Where one tube of a telescopic ladder slides in another, something must guide the inner tube and stop it being pulled out. That is this part's job.

- Inner tube: 63.8 mm outside, 1.2 mm wall. It has three 6 mm holes at one height, at 35°, 180° and 325°.
- Outer tube: 65.6 mm bore, anodised.
- At full travel the part meets the flat underside of a lip with a 64.4 mm hole. Its upper edge must then lie 4 mm above the centres of the three holes.
- A spring-loaded locking pin, 8 mm in diameter, comes through the outer tube at 0°, its axis 12 mm below the lip's underside, and rides on the inner tube. The part slides past it and must leave it free.
- Side load when the ladder is climbed: about 1.1 kN.
- It is fitted by hand from the inner tube's lower end and must not reach into that tube's bore.
- It works wet and dry, without grease.

Quantity: 100,000 a year.

Only 0.9 mm a side lies between the tubes, so this is a thin band, 0.72 mm thick, which leaves 0.18 mm to slide. It stands about 0.4 mm proud of the lip's hole, and that catches it. At 8 mm high it carries the side load at 1,100 / (8 x 63.8) = 2.2 MPa.

Unfilled PA6 is tough enough to spring open over the tube and slides dry on anodising. It also swells by about 2% when wet, or 4 mm round this tube. The split lies at 0°, where the locking pin passes through it, and is therefore 16 mm wide: when wet it still leaves 12 mm, or 2 mm on each side of the pin. The peg opposite the split locates the ring, and the outer two are narrowed so that they can creep toward the split in their holes. Pegs 1 mm long stay within the 1.2 mm wall. The ring is injection moulded, with draft both ways from its middle.

CAD program (OpenSCAD, mm):

```openscad
// Retainer ring 3. The upper bearing of tube n, and the stop against pulling it out.

$fn = 96;

DRAFT = 0.6;
FIT = 0.1;
BASE_D = 68;
TUBE_STEP = 2.1; // in radius
RING_H = 8;
RING_T = 0.72;
RING_GAP = 12;
RING_HOLE = 6;
RING_PEG_L = 1;
RING_PEGS = [35, 180, 325]; // degrees; the holes stay off the front and back, where the tube is stressed most
RING_SWELL = 0.02; // of its length, when the nylon is wet
SLOPE = tan(DRAFT);
eps = 0.01;

function tube_r(n) = BASE_D / 2 - TUBE_STEP * max(n - 2, 0);

n = 3;
r = tube_r(n);
height = RING_H;
thickness = RING_T;
pegs = RING_PEGS;
hole = RING_HOLE;
swell = RING_SWELL;

// A ring that is drafted both ways from its middle.
module band(inner, outer, height) {
    half = height / 2;
    thin = half * SLOPE;
    rotate_extrude($fn = 360)
        polygon([
            [inner, 0], [inner + thin, -half], [outer - thin, -half],
            [outer, 0], [outer - thin, half], [inner + thin, half]
        ]);
}

module peg() {
    translate([r - hole / 2, 0, 0])
        rotate([0, 90, 0])
            cylinder(h = hole, r = hole / 2 - FIT);
}

module ring() {
    band(r, r + thickness, height);

    // each peg fits its hole both dry and swollen
    for (turn = pegs)
        intersection() {
            rotate(turn) peg();
            rotate(turn + swell * (180 - turn)) peg();
            band(r - RING_PEG_L, r + thickness / 2, height);
        }
}

module gap() {
    translate([r, 0, 0])
        cube([r, RING_GAP + 2 * PI * r * swell, height + 2 * eps], center = true);
}

difference() {
    ring();
    gap();
}
```
